Under each lamp field lies a quartz pane, 674 x 1,084 x 4 mm and 6.4 kg, that gets dirty and must come out to the front by hand. Design the frame that carries it; six a year.

Zero height is the top of two ledges that run front to rear. They leave 640 mm clear between them, and the webs behind them are 684 apart. The deck above is at 11 mm. Front and rear stops are 1,094 apart. The frame leaves through an opening 692 wide, whose top is at 17 mm.

The pane lies loose on a 3 mm sponge gasket, 670 x 1,080 outside. Light needs 640 x 1,060 clear. Cooling air presses down with about 140 Pa. Expect heat, intense light and glass dust.

Only 11 mm of height is free, so the frame is a shallow tray folded from one sheet, 680 x 1,090 x 10 mm. That leaves 2 mm to each web and each stop. I take 1.5 mm stainless 304, which needs no coating that the flashes could burn off.

The laser cuts out the middle to 640 x 1,060 mm with 10 mm corners. A border of 20 mm remains at the sides, which rides on the ledges, and 15 mm at the ends. Pane and air together press with some 165 N, spread along both ledges.

Inside the rim there are 677 x 1,087 mm, so the pane has 1.5 mm of play all round. The gasket lies on the flat between the bends and lifts the pane clear of their radius. The pane's top comes to 8.5 mm, and the rim protects its edge. The corners stay open, which saves welding and its distortion.

CAD program (OpenSCAD, mm):

```openscad
// Window sash.

$fn = 96;

BEND_R = 1.5;  // inside radius
WELL_L = 640;
WELL_W = 1060;
SASH = [680, 1090, 10];
SASH_T = 1.5;
eps = 0.01;

// A rectangle that stands on the x axis, with its lower corners rounded.
module round_bottom(width, height, radius) {
    hull() {
        for (side = [-1, 1])
            translate([side * (width / 2 - radius), radius]) circle(radius);
        translate([-width / 2, radius]) square([width, height - radius]);
    }
}

// The section of a folded sheet, with both edges turned up.
module folded(span, height, t) {
    difference() {
        round_bottom(span, height, BEND_R + t);
        translate([0, t]) round_bottom(span - 2 * t, height - t + eps, BEND_R);
    }
}

// Folds a tray that stands on the XY plane, with open corners.
module tray(length, width, height, t) {
    corner = t + BEND_R + 1;
    rotate([90, 0, 0])
        linear_extrude(width - 2 * corner, center = true) folded(length, height, t);
    rotate([90, 0, 90])
        linear_extrude(length - 2 * corner, center = true) folded(width, height, t);
}

module rounded(width, height, radius) {
    offset(r = radius) square([width - 2 * radius, height - 2 * radius], center = true);
}

difference() {
    tray(SASH[0], SASH[1], SASH[2], SASH_T);
    translate([0, 0, -eps])
        linear_extrude(SASH_T + 2 * eps) rounded(WELL_L, WELL_W, 10);
}
```
